Two sections of a tow rod must be drawn together by hand, without tools, and must not shake loose in flight. The lower section ends in a socket with an M18 × 1 thread, 10 mm long up to its rim; under the thread an O-ring stands 19.5 mm across, and under that is an 18.6 mm land, 3 mm long, that ends at a 20 mm shoulder 15 mm below the rim. The upper section, a 10 mm square tube, carries a bonded collar 16.4 mm across and 26 mm long that stands on the rim. Expect 149 N of pull, 6 N m of bending, spray and wet hands; 300 a year.

The nut has to reach from below the O-ring to the top of the collar, which makes it 43 mm long. A 3 mm lip at its upper end presses on the collar; its 14 mm hole lets the square tube through, whose rounded corners measure 13.3 mm.

Shaking loose is prevented by friction. The mouth is bored to 18.8 mm for 5 mm, so it squeezes the 1.5 mm O-ring by 0.35 mm, about 23%, and runs on the 18.6 mm land, which keeps it straight. A chamfer at the mouth leads it over the rubber. The M18 × 1 thread follows for 11 mm, then a plain 17 mm bore clears the collar.

I turn it from 6061 bar, knurl it for wet hands and anodise it. At 22 mm across, the wall is 2 mm over the thread, where 6 N m gives 6,000 / 577 = 10.4 MPa, and 1.6 mm at the mouth.

The part in CadQuery (millimetres):

```python
"""Coupling nut. Knurled, for the hand; the knurl is not drawn.

z = 0 is the end of its mouth, 14 mm below the socket's rim once the nut is tight; the lip is at the top.
"""

import cadquery as cq

FINE_PITCH = 1
EDGE = 0.5
NUT_D = 22
NUT_L = 43
COUPLING_THREAD = 18
COUPLING_THREAD_L = 10
NUT_LIP = 3
NUT_LIP_D = 14
NUT_MOUTH_D = 18.8
NUT_MOUTH_L = 5


def revolved(outline):
    """A turned shape from its half section: (radius, z) corners."""
    return cq.Workplane("XZ").polyline(outline).close().revolve(360, (0, 0), (0, 1))


NUT_BORE, NUT_THREAD_L = COUPLING_THREAD - FINE_PITCH, NUT_MOUTH_L + COUPLING_THREAD_L + 1

outside, thread, mouth = NUT_D / 2, COUPLING_THREAD / 2, NUT_MOUTH_D / 2

result = revolved([(thread, NUT_MOUTH_L), (mouth, NUT_MOUTH_L), (mouth, 2 * EDGE), (mouth + EDGE, 0), (outside - EDGE, 0),
                 (outside, EDGE), (outside, NUT_L - 1), (outside - 1, NUT_L), (NUT_LIP_D / 2, NUT_L),
                 (NUT_LIP_D / 2, NUT_L - NUT_LIP), (NUT_BORE / 2, NUT_L - NUT_LIP), (NUT_BORE / 2, NUT_THREAD_L), (thread, NUT_THREAD_L)])
```
